- Closes the underside of a spraying drone's nose, below the electronics.
- Datum: middle of the front cross member's underside; x forward, z up. The member's front face is at x = 20.
- Hangs from a tray whose underside is at z = −3, with screw holes at (45, ±68) and (78, ±62). The tray's well reaches z = −9 over x 32 to 88, y ±46.
- The upper cover's rim, at z = 44, runs through (144, ±75), (111, ±104), (61, ±124) and (42, ±168). Its screws come down at (122, ±74).
- A camera looks forward and 20° down along a line through (115, 0, 9). Its 9 mm barrel ends 25 mm from there.
- Arm leads pass (43, ±120) at z = 20 and must be held against a tug.
- Spray gets in and must get out. Sun, chemicals, knocks.
- 3,000 a year.

The pan is a thin shell with many fixing points, so it is injection moulded in a UV-stabilised PC-PBT, with a 2.5 mm wall. It opens toward the frame at x = 25, 5 mm ahead of the cross member, and is notched to pass under the tray. The middle of its floor is 15 mm below the datum, which leaves 3.5 mm under the tray's well.

Four bosses reach up to the tray, and two tall posts to the cover's rim, all with 2.3 mm pilots for thread-forming screws. The posts are cored from below to keep their walls thin.

Two bridges beside the arm leads take cable ties. A finger of the mould forms each eye through the floor, so no slide is needed. The camera's window slants across the mould's opening, so its 11 mm hole is drilled afterwards. A 4 mm hole in the flat floor lets water out.

PC-ABS, the usual plastic for such covers, is wrong for this place: the sun makes it brittle, and the solvents in spray concentrates crack it where it is strained, as round the screws. PC-PBT withstands both far better. It shrinks by about 0.9% in the mould, which is 3 mm over the pan's width of 336 mm. The model below has the finished size, so the toolmaker enlarges the cavity by the shrinkage of the grade that is bought.

CAD program (FreeCAD, mm):

```python
"""Nose pan, of UV-stabilised PC-PBT, at its finished size: the mould's cavity adds the shrinkage.
The brief's datum lies at (254, 0, 464) here; the axes point the same way."""

import FreeCAD as App
import Part
from FreeCAD import Vector
from math import atan2, cos, degrees, radians, sin, tan


def cosd(angle):
    return cos(radians(angle))


def sind(angle):
    return sin(radians(angle))


def tand(angle):
    return tan(radians(angle))


Z = Vector(0, 0, 1)
SIDES = (-1, 1)  # right, left
DRAFT = 1
SHUT_OFF = 3  # lean of a notch or window at which the halves of a mould shut on each other
RIB_COVE = 0.75
PILOT = 2.3
BEAM_H = 50
BEAM_Z = 489
CROSS_X = 254
FRAME_UNDER = BEAM_Z - BEAM_H / 2
COVER_WALL = 2.5
COVER_R = 4
NOSE_SPLIT = 508
COVER_INNER = 279
N_SHUT, N_AFT = ((0, 0, NOSE_SPLIT + 15), 0, 90), ((COVER_INNER, 0, NOSE_SPLIT), 180, -1)
CHIN_POD = [N_SHUT, N_AFT, ((398, 0, NOSE_SPLIT), 0, -5), ((396, 0, 487), 0, -26), ((0, 124, NOSE_SPLIT), 90, -12), ((315, 124, NOSE_SPLIT), 68, -12), ((365, 104, NOSE_SPLIT), 49, -8), ((0, 0, 449), 0, -90)]
CHIN_WING = [N_SHUT, N_AFT, ((292, 177, NOSE_SPLIT), 23, -2), ((0, 168, NOSE_SPLIT), 90, -2), ((0, 0, 454), 0, -90), ((325, 0, NOSE_SPLIT), 0, -2)]
COVER_GATE, GATE_RELIEF = (11, 2), 0.7  # width and depth of a gate, and room for its vestige
BRIDGE_AT, BRIDGE_WAY, WEEP_X, WEEP_D = (297, 120, 477.5), (-5, 2, 0), 60, 4  # tie bridges of the arm leads and weep holes
TRAY_T = 3
PAN_SCREWS = [(x, s * y) for x, y in ((45, 68), (78, 62)) for s in SIDES]
CAMERA_AT = Vector(369, 0, 473)
CAMERA_TILT = 20


def rect(x0, x1, y0, y1, z, inset=0):
    """The wire of a rectangle at height z, set in all round by inset."""
    x0, x1, y0, y1 = x0 + inset, x1 - inset, y0 + inset, y1 - inset
    return Part.makePolygon([Vector(x0, y0, z), Vector(x1, y0, z), Vector(x1, y1, z), Vector(x0, y1, z), Vector(x0, y0, z)])


def prism(x0, x1, y0, y1, z0, z1, draft, at=App.Placement()):
    """A rectangular block from z0 to z1, narrowing by the draft."""
    block = Part.makeLoft([rect(x0, x1, y0, y1, z0), rect(x0, x1, y0, y1, z1, abs(z1 - z0) * tand(draft))], True, True)
    return block.transformed(at.toMatrix())


def boss(x, y, d, z0, z1, draft):
    """A round boss or pin, d across at z0, narrowing by the draft toward z1."""
    height = abs(z1 - z0)
    return Part.makeCone(d / 2, d / 2 - height * tand(draft), height, Vector(x, y, z0), Vector(0, 0, z1 - z0))


def faceted(facets, r, inset=0):
    """A convex body cut by facets, its edges rounded to r. With inset: the room inside a wall of that thickness."""
    body = Part.makeBox(1600, 1600, 1600, Vector(-800, -800, -800))
    for (x, y, z), heading, rise in facets:
        for side in SIDES if heading % 180 else (1,):
            normal = Vector(cosd(rise) * cosd(side * heading), cosd(rise) * sind(side * heading), sind(rise))
            body = body.cut(Part.makeCylinder(3000, 3000, Vector(x, side * y, z) - normal * r, normal))
    return body.Solids[0].makeOffsetShape(r - inset, 1e-4)


def inside_corners(body):
    """The edges at which two faces meet in a notch."""
    corners = []
    for edge in body.Edges:
        if edge.Degenerated:
            continue
        faces = body.ancestorsOfType(edge, Part.Face)
        if len(faces) != 2:
            continue
        middle = edge.valueAt(edge.getParameterByLength(edge.Length / 2))
        a, b = [face.normalAt(*face.Surface.parameter(middle)) for face in faces]
        if a.cross(b).Length > sind(3):
            across = a - b
            across.normalize()
            # beyond a notch's edge, the way one face looks leads into the material
            if body.isInside(middle + across * 0.01, 1e-6, False):
                corners.append(edge)
    return corners


SNOUT_WELLS = [(376, side * 74, NOSE_SPLIT) for side in SIDES]
LENS_DIR = Vector(cosd(CAMERA_TILT), 0, -sind(CAMERA_TILT))
PAN_SILL = FRAME_UNDER - TRAY_T - 0.5  # a pan's rim under the tray


def pan_notches(split_z):
    """In front of the cross member and under the tray; and at the far end a relief for the vestige of the cover's gate."""
    return [*(prism(250, COVER_INNER + 9, -half, half, split_z + 1, z, SHUT_OFF) for half, z in ((150, PAN_SILL + 5.5), (86, PAN_SILL))),
            prism(365, 405, -COVER_GATE[0] / 2 - 2, COVER_GATE[0] / 2 + 2, split_z + 1, split_z - GATE_RELIEF, 30)]


def tie_bridges():
    return [App.Placement(Vector(BRIDGE_AT[0], s * BRIDGE_AT[1], 0), App.Rotation(Z, degrees(atan2(s * BRIDGE_WAY[1], BRIDGE_WAY[0])))) for s in SIDES]


def tie_windows():
    """A finger of the mould forms each bridge's eye through the pan's floor."""
    return [prism(-3, 3, -2.8, 2.8, BRIDGE_AT[2] - 3, BRIDGE_AT[2] - 25, -SHUT_OFF, bridge) for bridge in tie_bridges()]


def lower_cover(lumps, inner, split_z):
    """A pan under the nose, open toward the frame at x = inner, with bosses up to the tray."""
    floor, wing = [at[2] + COVER_WALL for facets in lumps for at, _, rise in facets if rise == -90]
    top, (wide, deep) = FRAME_UNDER - TRAY_T, COVER_GATE
    pod_body, wing_body = [faceted(facets, COVER_R) for facets in lumps]
    pan = pod_body.fuse(wing_body)
    pan = pan.cut(Part.makeBox(1000, 1000, 100, Vector(0, -500, split_z))).Solids[0]
    # the coves between pod and wing fade to nothing at the aft face, and stop just short of it
    ends = [Part.makeBox(1, 5, 5, Vector(inner - 0.05, s * 110 - 2.5, wing - 1.5)) for s in SIDES]
    tips = [pan.common(end) for end in ends]
    pan = pan.cut(ends).Solids[0]
    pan = pan.makeFillet(COVER_WALL / 2, [e for e in inside_corners(pan) if e.CenterOfMass.x > inner + 1])
    pan = pan.fuse(tips).removeSplitter()
    for facets in lumps:
        pan = pan.cut(faceted(facets, COVER_R, COVER_WALL)).removeSplitter()
    pan = pan.cut(pan_notches(split_z)).removeSplitter()
    pan = pan.fuse([boss(CROSS_X + x, y, 6.2, top, floor - 1, -0.6) for x, y in PAN_SCREWS]).removeSplitter().Solids[0]
    roots = [e for e in pan.Edges if not e.Degenerated and e.isClosed() and abs(e.CenterOfMass.z - floor) < 0.01]
    pan = pan.makeFillet(RIB_COVE, roots)
    pan = pan.cut([boss(CROSS_X + x, y, PILOT, top, floor + 0.5, 0.5) for x, y in PAN_SCREWS])
    pan = pan.fuse([prism(-6.5, 6.5, -2.5, 2.5, wing - 1, BRIDGE_AT[2], DRAFT, bridge) for bridge in tie_bridges()]).removeSplitter()
    pan = pan.cut(tie_windows())
    pan = pan.fuse(prism(inner, inner + 2, -wide / 2 - 1, wide / 2 + 1, PAN_SILL, PAN_SILL - deep - 0.5, DRAFT)).removeSplitter()  # gate pad
    return pan.cut(boss(CROSS_X + WEEP_X, 0, WEEP_D, floor + 1, floor - 4, DRAFT))


def chin_moulding():
    core = faceted(CHIN_POD, COVER_R, COVER_WALL / 2)
    posts = [boss(x, y, 7, z, 440, -1.5).common(core) for x, y, z in SNOUT_WELLS]
    part = lower_cover([CHIN_POD, CHIN_WING], N_AFT[0][0], NOSE_SPLIT)
    part = part.fuse(posts).removeSplitter()
    for x, y, z in SNOUT_WELLS:
        part = part.cut([boss(x, y, PILOT, z, z - 10, 0.5), boss(x, y, 3.6, z - 12, 440, -1.5)])
    return part


lens_hole = Part.makeCylinder(11 / 2, 9 + 0.5, CAMERA_AT + LENS_DIR * (19 + 0.5), LENS_DIR * -1)

result = chin_moulding().cut(lens_hole).removeSplitter()
Part.show(result)
```
